- Two robot carriages share a track and may run into each other. Posts on one hold the bumpers; posts on the other are struck by them. The same piece serves both.
- Datum: the deck's top surface at the carriage's inner end.
- Bumper: 80 mm diameter, centred 48 mm above the deck, with an M12 stud 18 mm long.
- Two 10 mm ribs brace the back, centred 35 mm either side of the middle, 75 mm high and 60 mm deep.
- Peak push: 24 kN at the bumper's centre, with both carriages loaded and at full speed.
- 160 needed a year.

A push of 24 kN, 48 mm above the deck, bends the post at its foot by 1.15 kNm. I choose 20 mm S235 plate, 80 mm wide. Alone it would see 1,152,000 / (80 × 20² / 6) = 216 MPa, just under yield, and the two ribs behind it bring that down.

The face is 80 × 90 mm. A bumper centred at 48 mm reaches from 8 to 88 mm above the deck, so its whole face lands on steel when this post is the one that is struck.

The M12 hole goes right through at 48 mm and is tapped, so the bumper screws in from the front with no nut between the ribs. Its 18 mm stud stays inside the plate.

The blank is laser-cut and welded to the deck. The thread is cut after welding, so heat and spatter can't spoil it.

The model, in FreeCAD:

```python
"""Bumper post, drawn lying flat: Y is the height above the deck, and z = 0 is the middle of the plate, 10 mm behind the carriage's inner end."""

import FreeCAD as App
import Part
from FreeCAD import Vector

BEAM_H = 240
BEAM_Z = 55
BEAM_TOP = BEAM_Z + BEAM_H
SEAT_H = 15
SEAT_TOP = BEAM_TOP + SEAT_H
BLOCK_H = 70
PLATE_T = 25
SKIM = 3
PLATE_Z = SEAT_TOP + BLOCK_H - SKIM
DECK = PLATE_Z + PLATE_T
BUMPER_Z = 450
BUMPER_D = 80
BUMPER_POST_T = 20
BUMPER_POST_H = 90


def web(outline, t, holes=()):
    """A plate about z = 0 with through holes (x, y, d)."""
    points = [Vector(x, y, -t / 2) for x, y in outline]
    plate = Part.Face(Part.makePolygon(points + points[:1])).extrude(Vector(0, 0, t))
    for x, y, d in holes:
        plate = plate.cut(Part.makeCylinder(d / 2, t + 2, Vector(x, y, -t / 2 - 1)))
    return plate


w = BUMPER_D / 2

result = web([(-w, 0), (w, 0), (w, BUMPER_POST_H), (-w, BUMPER_POST_H)], BUMPER_POST_T, [(0, BUMPER_Z - DECK, 12)])
Part.show(result)
```
